Under the dish deck of a serving robot, a lid covers an opening to the circuit boards. Spilt drinks can run over the plate round it. This part keeps them out. Datum: the opening's middle.

- Opening: 112 × 258 mm, corners 6 mm, in a flat 4 mm aluminium plate.
- Lid: flat aluminium, 2 mm thick, 140 × 286 mm.
- Six M4 screws pull the lid down, at 63 mm to each side, in rows 117 mm apart lengthwise, the middle row on the datum. Nothing limits how far they pull.
- Cable grommets start 71 mm to each side of the middle.
- The lid comes off whenever a fuse is changed and must seal again.
- Room temperature, water, soft drinks and cleaner.
- 2,000 a year.

The weak partner is the lid: 2 mm of aluminium bows up between screws 117 mm apart if the seal pushes back hard. So the foam must be very soft. I choose closed-cell EPDM, which takes up hardly any water and needs only 14 kPa for a quarter of its thickness. On a frame 14 mm wide that is 0.2 N per millimetre, or about 0.3 at the third it is squeezed here, which bows the lid by a few tenths of a millimetre at most.

The foam is 3 mm thick and is squeezed to 2, where it still touches if the lid bows. The foam alone can't stop the lid there: it pushes back with about 40 N at each screw, while an M4 tightened to 1 N m pulls with some 1,250 N. That would crush the foam round the screws, bend the lid and might keep it from sealing again. So the lid stops on six steel spacers, 7 mm outside, 4.5 mm inside and 2 mm tall, which I add to the parts list. The frame's holes of 6.5 mm grip them when the lid is off, and 3.5 mm of foam is left on either side of each. Cord in a groove would need a machined plate.

The frame matches the lid's edge and the opening, which keeps it 1 mm off the grommets. The screws hold it in place through the spacers, so it needs no glue and can be renewed. A steel-rule die cuts it in one stroke.

The model, in build123d:

```python
"""Hatch gasket. Very soft closed-cell EPDM foam (14 kPa at 25%), which the thin lid squeezes between its screws too.

The opening's middle is at x = 0, y = 67; z = 0 is the top of the plate."""

from build123d import *

hatch_w = 112
hatch_ys = (-62, 196)
lid_lap = 14
gasket_t = 3
lid_screws = [(sx * 63, y) for sx in (-1, 1) for y in (-50, 67, 184)]


def aim(point, way):
    """A plane at the point whose z runs along the way."""
    return Plane(point, x_dir=(0, 1, 0) if abs(way[0]) > 0.9 else (1, 0, 0), z_dir=way)


def level(z, x=0, y=0):
    return aim((x, y, z), (0, 0, 1))


def slab(at, w, h, r, length, draft=0):
    """A rounded rectangle that stands on the plane and narrows by the draft."""
    with BuildPart() as p:
        with BuildSketch(at):
            if r >= h / 2:
                SlotOverall(w, h)
            elif r:
                RectangleRounded(w, h, r)
            else:
                Rectangle(w, h)
        extrude(amount=length, taper=draft)
    return p.part


def hatch(z, w, length, grow=0):
    return slab(level(z, 0, sum(hatch_ys) / 2), w + 2 * grow, hatch_ys[1] - hatch_ys[0] + 2 * grow, 6, length)


def drilled(*patterns):
    """Circles for each (places, diameter)."""
    with BuildSketch() as s:
        for places, d in patterns:
            with Locations(places):
                Circle(d / 2)
    return s.sketch


def hatch_cover(t, hole_d):
    with BuildPart() as p:
        add(hatch(0, hatch_w, t, lid_lap))
        extrude(drilled((lid_screws, hole_d)), amount=t, mode=Mode.SUBTRACT)
    return p.part


with BuildPart() as p:
    add(hatch_cover(gasket_t, 6.5))  # each hole grips a steel spacer, 7 x 4.5 x 2, on which the lid stops
    add(hatch(0, hatch_w, gasket_t), mode=Mode.SUBTRACT)

result = p.part
```
